We need the solid insulation round one 10 kV coil of a dry-type transformer, 900 a year. It must pass a 75 kV impulse in an open, dry switch room.

Datum: limb centreline and winding mid-height, front toward −y. The aluminium winding is an oblong ring, 311 mm wide inside and 361 mm outside. Its round ends reach 312.3 mm, and it is 626 mm high. A mesh lining forms the bore. A glass mesh 3 mm thick and 660 mm high covers the winding's outside, with a window 100 mm wide and 636 mm high for the leads. Leads run up the front within 43 mm of the centreline, out to y = −319 mm.

Threaded copper inserts face the front. Their back ends lie at y = −320, each against a lead's ferrule 6 mm wide, 5 mm deep and 10 mm high:
- two, 20 mm across, faces at y = −356, at x = 0, heights ±250;
- six, 16 mm across, faces at y = −344: at x = 25, heights 75, 15 and −45; at x = −25, heights 45, −15 and −75.

Supports press the coil at heights −337 and 353. Low-voltage bars cross above the rear at 377. The next coil's centre is 410 mm away; keep at least 25 mm of air between coils. A short circuit pushes the winding outward with an estimated 0.3 MPa.

Epoxy cast under vacuum fills the winding without voids, where discharges would start.

A skin of 5.5 mm over the winding, 3 mm of soaked mesh and 2.5 mm of resin, makes the casting 372 mm wide and leaves 38 mm of air to the next coil. The impulse across that air is still to be tested, as is the strength in a short circuit. There is 24 mm of resin below the winding and 40 mm above, where the low-voltage bars cross.

The round front end reaches only 317.8 mm, so the leads at 319 mm would lie bare. A flat panel at 326 mm covers them by 7 mm. It is 100 mm wide, 7 mm beyond the leads at each side, and widens to 108 mm at its foot, so that the mould's front plate draws off forward.

Each insert stands in a tapered boss, 38 to 25 mm across for the large ones and 31 to 21 mm for the small, which draws the same way. The resin stops 1 mm short of the insert's face, so bolts clamp metal and not resin. The outer edges at top and bottom are rounded by 3 mm.

The part in build123d (millimetres):

```python
"""HV casting. z = 0 is the winding's middle."""

from functools import cache
from math import ceil, sqrt
from build123d import *

SIDES = (-1, 1)
COIL_MID, COIL_H = 602, 690
RESIN_HEAD = 16  # the coils have this much more insulation on top, where the LV bars pass over them
WINDING_MID = COIL_MID - RESIN_HEAD / 2  # the middle of both windings, of the terminals and of the taps
OBLONG_X, OBLONG_Y, OBLONG_R = 58, 164, 78
ARC_Y = OBLONG_Y - sqrt(OBLONG_R**2 - OBLONG_X**2)
APEX_Y = ARC_Y + OBLONG_R
LV_IN = 18
INNER_TUBE_T = 2
WRAP_T = 1
INNER_PACK, LV_DUCT, OUTER_PACK = 7.5, 16, 15
FOIL_IN = LV_IN + INNER_TUBE_T
DUCT_IN = FOIL_IN + INNER_PACK
DUCT_OUT = DUCT_IN + LV_DUCT
FOIL_OUT = DUCT_OUT + OUTER_PACK
LV_OUT = FOIL_OUT + WRAP_T
SPACER_T = LV_DUCT
CYLINDER_IN, CYLINDER_T = LV_OUT + SPACER_T, 2
HV_IN, HV_OUT, HV_EDGE = CYLINDER_IN + CYLINDER_T + SPACER_T, 128, 3
PANEL_Y, PANEL_W, PANEL_FOOT_W, PANEL_DEPTH = 326, 100, 108, 20
PANEL_R, PANEL_ROOT_R = 4, 2
TERMINAL_Z, TERMINAL_BOSS = 250, (38, 25, 30)  # boss: across its foot, across its tip, high
TAP_X, TAP_STEP, TAP_BOSS = 25, 30, (31, 21, 18)
BOSS_COLLAR, INSERT_PROUD = 5, 1  # the inserts stand out of the bosses, so that the bolts clamp metal only
TAPS = {n: (TAP_X * (-1) ** n, (4.5 - n) * TAP_STEP) for n in range(2, 8)}  # even taps end the upper half winding
TERMINAL_Y, TAP_Y = PANEL_Y + TERMINAL_BOSS[2], PANEL_Y + TAP_BOSS[2]
HV_TURNS, STEP_TURNS, HV_WIRE = 956, 23, (3.55, 2.8)
WIRE_COVER = 0.3  # enamel and glass yarn, both sides together
LAYERS, LAYER_MAT = 7, 0.5  # glass mat lies between each two layers, and wicks the resin in
LAYER_TURNS = ceil(HV_TURNS / 4 / LAYERS)
TAP_TURNS = {n: HV_TURNS // 2 - (n // 2 - 1) * STEP_TURNS for n in TAPS}
WINDING_IN, WINDING_BUILD = HV_IN + 4, ceil(LAYERS * (HV_WIRE[1] + WIRE_COVER) + (LAYERS - 1) * LAYER_MAT)
SECTION_H, SECTION_GAP, MIDDLE_GAP = ceil((LAYER_TURNS + 1) * (HV_WIRE[0] + WIRE_COVER)), 20, 30
MESH_H, MESH_T, MESH_WINDOW_H = 660, 3, 636
LEAD_Y, LEAD_W, LEAD_T, LEAD_JOG, LEAD_RISE = 319, 4, 3, 18, 6
FERRULE_L, FERRULE_T = 10, 1  # a tinned ferrule on the back of each insert takes its lead
INSERT_Y = LEAD_Y + FERRULE_T
TAP_LANES = {2: 25, 4: 9, 6: 41, 3: -9, 5: -41, 7: -25}  # the x at which each tap's lead runs along the panel
TERMINAL_INSERT = (20, TERMINAL_Y - INSERT_Y, 10, 22)
TAP_INSERT = (16, TAP_Y - INSERT_Y, 8, 17)
INSERT_R = 2
GROOVE_R, GROOVE_DEPTH, GROOVE_AT = 2, 1.5, 8  # from the buried end


@cache
def oblong(distance):
    """The plan of the coil layer at that distance from the oblong."""
    corner = (OBLONG_X * (1 + distance / OBLONG_R), OBLONG_Y + (OBLONG_Y - ARC_Y) * distance / OBLONG_R)
    with BuildSketch() as plan:
        with BuildLine():
            for s in SIDES:
                side = s * (OBLONG_X + distance)
                Line((side, -s * OBLONG_Y), (side, s * OBLONG_Y))
                RadiusArc((side, s * OBLONG_Y), (s * corner[0], s * corner[1]), -distance)
                RadiusArc((s * corner[0], s * corner[1]), (-s * corner[0], s * corner[1]), -OBLONG_R - distance)
                RadiusArc((-s * corner[0], s * corner[1]), (-side, s * OBLONG_Y), -distance)
        make_face()
    return plan.sketch


def ring(inner, outer):
    with BuildSketch() as plan:
        add(oblong(outer))
        add(oblong(inner), mode=Mode.SUBTRACT)
    return plan.sketch


def insert_body(outside, length):
    """An insert's outside, its face on z = 0. A knurl and a groove key it in the resin; its buried edge is rounded against discharge."""
    # The knurl is drawn plain
    with BuildPart() as body:
        with BuildSketch(Plane.XZ) as profile:
            Rectangle(outside / 2, length, align=(Align.MIN, Align.MAX))
            fillet(profile.vertices().sort_by_distance((outside / 2, -length))[0], INSERT_R)
            with Locations((outside / 2 + GROOVE_R - GROOVE_DEPTH, GROOVE_AT - length)):
                Circle(GROOVE_R, mode=Mode.SUBTRACT)
        revolve(axis=Axis.Z)
    return body.part


def make_lead_ferrule():
    """A flat tube along z, as it is crimped on its lead."""
    with BuildPart() as ferrule:
        with BuildSketch():
            RectangleRounded(LEAD_W + 2 * FERRULE_T, LEAD_T + 2 * FERRULE_T, FERRULE_T)
            Rectangle(LEAD_W, LEAD_T, mode=Mode.SUBTRACT)
        extrude(amount=FERRULE_L / 2, both=True)
    return ferrule.part


def ferrule_spot(x, z):
    """Behind the insert at that place of the panel."""
    return Pos(x, LEAD_T / 2 - LEAD_Y, z)


def half_taps(side):
    """The taps of the upper (1) or the lower (-1) half winding."""
    return [n for n in TAPS if (-1) ** n == side]


def turn_y(turns, x):
    """How far in front of the limb a turn of the tapped section passes x; that section is wound from the inside outward."""
    build = WINDING_BUILD * (turns / (HV_TURNS / 4) - 1)
    return ARC_Y + sqrt((OBLONG_R + WINDING_IN + build - LEAD_W / 2) ** 2 - x**2)


def half_winding(side):
    """Two sections, each the room of its layers and the mats between them, joined at their innermost turns. Each tap's lead comes out between the layers at its own turn, and every lead has a tail of 75 or more along the panel."""
    tapped_end = MIDDLE_GAP / 2 + SECTION_H
    leads = [(TAP_LANES[n], side * (tapped_end + LEAD_RISE), TAP_TURNS[n], TAPS[n]) for n in half_taps(side)]
    line_lead = (side * TAP_X, side * (tapped_end + SECTION_GAP + SECTION_H - LEAD_W / 2), HV_TURNS // 2, (0, side * TERMINAL_Z))
    with BuildPart() as winding:
        with BuildSketch(*[Plane.XY.offset(side * (MIDDLE_GAP / 2 + k * (SECTION_H + SECTION_GAP))) for k in range(2)]):
            add(ring(WINDING_IN, WINDING_IN + WINDING_BUILD))
        extrude(amount=SECTION_H, dir=(0, 0, side))
        with Locations((0, -APEX_Y - WINDING_IN - LEAD_T, side * (tapped_end + SECTION_GAP / 2))):
            Box(LEAD_W, LEAD_T, SECTION_GAP)
        with Locations(*[(lane, -turn_y(turns, lane), side * (tapped_end + LEAD_RISE / 2)) for lane, _, turns, _ in leads]):
            Box(LEAD_W, LEAD_T, LEAD_RISE)
        for lane, start, turns, (x, z) in (*leads, line_lead):
            with Locations((lane, -LEAD_Y, start)):
                Box(LEAD_W, LEAD_Y - turn_y(turns, lane) + LEAD_T / 2, LEAD_W, align=(Align.CENTER, Align.MIN, Align.CENTER))
            with BuildSketch(Plane.XZ.offset(LEAD_Y)):
                jog, end = z + side * LEAD_JOG, z - side * FERRULE_L / 2
                with Locations((lane, (start + jog) / 2)):
                    Rectangle(LEAD_W, abs(start - jog) + LEAD_W)
                with Locations(((lane + x) / 2, jog)):
                    Rectangle(abs(lane - x) + LEAD_W, LEAD_W)
                with Locations((x, (jog + end) / 2)):
                    Rectangle(LEAD_W, abs(jog - end))
            extrude(amount=-LEAD_T)
    return winding.part


def make_hv_half_winding():
    """The upper half: its last turn goes to tap 2, the nearest of its three bosses."""
    return half_winding(1)


def make_hv_lower_half_winding():
    """Its last turn goes to tap 3, the furthest of its three bosses. The current circles the limb the same way as in the upper half."""
    return half_winding(-1)


def make_hv_outer_mesh():
    # Glass mesh over the sections keeps the resin's skin from cracking; the leads pass through its window
    over = WINDING_IN + WINDING_BUILD
    with BuildPart() as mesh:
        extrude(ring(over, over + MESH_T), amount=MESH_H / 2, both=True)
        with BuildSketch(Plane.XZ):
            Rectangle(PANEL_W, MESH_WINDOW_H)
        extrude(amount=PANEL_Y, mode=Mode.SUBTRACT)
    return mesh.part


def boss(foot, tip, high):
    """The resin round an insert whose face lies on z = 0: a drafted collar on the panel, then a cone."""
    with BuildPart() as cone:
        with BuildSketch(Plane.XZ) as profile:
            shoulder = (foot / 2 - BOSS_COLLAR / 10, BOSS_COLLAR - high)
            Polygon((0, -high), (foot / 2, -high), shoulder, (tip / 2, -INSERT_PROUD), (0, -INSERT_PROUD), align=None)
            fillet(profile.vertices().sort_by_distance(shoulder)[0], HV_EDGE)
        revolve(axis=Axis.Z)
    return cone.part


TERMINALS = [(0, TERMINAL_Z), (0, -TERMINAL_Z)]

with BuildPart() as casting:
    with BuildSketch(Plane.XY.offset(COIL_MID - WINDING_MID)) as plan:
        add(oblong(HV_OUT))
        Polygon((-PANEL_W / 2, -PANEL_Y), (PANEL_W / 2, -PANEL_Y), (PANEL_FOOT_W / 2, PANEL_DEPTH - PANEL_Y), (-PANEL_FOOT_W / 2, PANEL_DEPTH - PANEL_Y), align=None)
        fillet(plan.vertices().group_by(Axis.Y)[1], PANEL_ROOT_R)
        fillet(plan.vertices().group_by(Axis.Y)[0], PANEL_R)
    extrude(amount=COIL_H / 2, both=True)
    ends = casting.edges().group_by(Axis.Z)
    fillet(ends[0] + ends[-1], HV_EDGE)
    extrude(oblong(WINDING_IN), amount=COIL_H, both=True, mode=Mode.SUBTRACT)  # the soaked inner mesh is the bore's wall
    for spots, (foot, tip, high), sizes in ((TERMINALS, TERMINAL_BOSS, TERMINAL_INSERT), (TAPS.values(), TAP_BOSS, TAP_INSERT)):
        with Locations(Plane.XZ.offset(PANEL_Y + high)), Locations(*spots):
            add(boss(foot, tip, high))
            add(insert_body(*sizes[:2]), mode=Mode.SUBTRACT)
    with Locations(*[ferrule_spot(*spot) for spot in (*TERMINALS, *TAPS.values())]):
        add(make_lead_ferrule(), mode=Mode.SUBTRACT)
    add([make_hv_half_winding(), make_hv_lower_half_winding()], mode=Mode.SUBTRACT)
    add(make_hv_outer_mesh(), mode=Mode.SUBTRACT)

result = casting.part
```
